- Sits between two 6900 bearings (10 × 22 × 6 mm) on a motor's shaft.
- Datum: upper face of the lower bearing. The upper bearing's inner ring must rest 12 mm above it.
- Shaft: 10 mm, straight through. Inner rings: 13.8 mm outside. The housing around is bored 19 mm and stands still while the spacer turns.
- An M4 screw clamps both inner rings and the spacer against the shaft's shoulder; allow 2 kN.
- The upper outer ring floats on a wave washer with a rate of 40 N/mm, set to 40 N at the nominal length.
- Up to 5,900 rpm, damp air.
- Needed: 1,800 a year.

Length is what matters here. Each 0.05 mm of error shifts the bearing preload by 0.05 × 40 = 2 N out of 40, so ordinary turning accuracy is ample, but the two faces must be square or they will tilt the rings.

The outside is 13.5 mm, just under the inner ring's 13.8, so the spacer presses on that ring alone and cannot rub the seal or the outer ring. It also clears the housing by 2.75 mm all round. The bore is 10.2 mm: it slides over the shaft freely yet stays near enough to centre for balance.

That leaves 61 mm² of section, and 2,000 / 61 = 33 MPa under the screw. Stainless 303 takes it easily, does not rust in damp air and cuts cleanly. Each ring is turned, drilled and parted off from bar in one go, then tumbled to remove burrs that would spoil the seating.

CAD program (CadQuery, mm):

```python
"""Bearing spacer."""

import cadquery as cq

MOUNT_TOP = 17
POD_H = 16
COVER_T = 2
POD_Z = MOUNT_TOP + COVER_T
POD_TOP = POD_Z + POD_H
BEARING_W = 6
SHAFT_D = 10
BEARING_ZS = (POD_TOP - 1, 52)
SHOULDER_D = 13.5
BEARING_SPACER = (SHOULDER_D, SHAFT_D + 0.2, BEARING_ZS[1] - BEARING_ZS[0] - BEARING_W)


def make_ring(outer, inner, length):
    return cq.Workplane("XY").circle(outer / 2).circle(inner / 2).extrude(length)


result = make_ring(*BEARING_SPACER)
```
